The large access cover of a small boat is taken off by hand and must keep out water when the deck is awash. This is its seal. x aft from the bow tip, y starboard.
- Cover: 2 mm aluminium plate with corners at (276, 0), (295, ±119), (520, ±149), (886, ±149), rounded R400, R50, R1,500 and R22 in that order.
- The deck's opening lies 24 mm inside the cover's edge, with its two aft corners rounded R35; the ledge between is flat, but welded, so not perfect.
- Twelve M4 studs with wing nuts: (290, 0), (368, ±118), (515, ±135), (690, ±138), (791, ±138), (867, ±125), (875, 0).
- Finger-tight nuts must be enough to seal it.
- It has to stay with the cover when that comes off.
- Sun, silt, many openings; 200 a year.

Finger-tight nuts up to 175 mm apart can't press a hard ring evenly, and a thin cover would bow up between them. So the seal is soft closed-cell EPDM foam, 3 mm thick, squeezed to 2 mm. That 1 mm of squeeze also takes up the unevenness of a welded ledge.

The ring is 20 mm wide. It keeps 2 mm inside the cover's edge, where rope could pick at it, and 2 mm back from the opening, where it would be rubbed each time something is lifted out. Its area is about 330 cm². At 20 kPa, the foam's pressure when a quarter squeezed, that is some 55 N a nut, and rather more at the full third: still within finger strength.

It is laser cut in one piece, because a butt joint is where such a seal leaks first. Twelve holes of 4.5 mm pass the studs, so foam closes round each of them. Glue holds it to the cover.

The model, in CadQuery:

```python
"""Cover gasket. Soft closed-cell EPDM, 20 kPa at a quarter squeezed; drawn at its free thickness."""

import cadquery as cq

CLEAR = {3: 3.4, 4: 4.5, 5: 5.5, 8: 8.5}
COVER_NOSE, COVER_SHOULDER, COVER_WAIST_X, COVER_END_X, COVER_HALF = 276, (295, 119), 520, 886, 149
COVER_RADII = (400, 50, 1500, 22)  # nose, shoulder, waist, aft corner
LEDGE, OPENING_CORNER = 24, 35  # the deck's opening lies this far inside the cover's edge
GASKET = 3
GASKET_INSET = 2
STUDS = [(290, 0), *[(x, s * y) for x, y in ((368, 118), (515, 135), (690, 138), (791, 138), (867, 125)) for s in (-1, 1)], (875, 0)]


def cover_outline(inset=0, corner=None):
    """The cover's edge, or a line that runs `inset` inside it."""
    half = [COVER_SHOULDER, (COVER_WAIST_X, COVER_HALF), (COVER_END_X, COVER_HALF)]
    outline = cq.Workplane("XY").polyline([(COVER_NOSE, 0), *[(x, -y) for x, y in half], *half[::-1]]).close()
    if inset:
        outline = outline.offset2D(-inset, "intersection")
    plate = outline.extrude(-GASKET)
    radii = [r - inset for r in COVER_RADII[:3]] + [corner or COVER_RADII[3] - inset]
    corners = sorted({round(e.Center().x, 3) for e in plate.edges("|Z").vals()})
    for x, radius in zip(corners, radii):
        plate = plate.edges("|Z").filter(lambda e: abs(e.Center().x - x) < 0.01).fillet(radius)
    return plate


def holes(places, d):
    return cq.Workplane("XY").pushPoints(places).circle(d / 2).extrude(-GASKET)


gasket = (
    cover_outline(GASKET_INSET)
    .cut(cover_outline(LEDGE - GASKET_INSET, OPENING_CORNER + GASKET_INSET))
    .cut(holes(STUDS, CLEAR[4]))
)

result = gasket
```
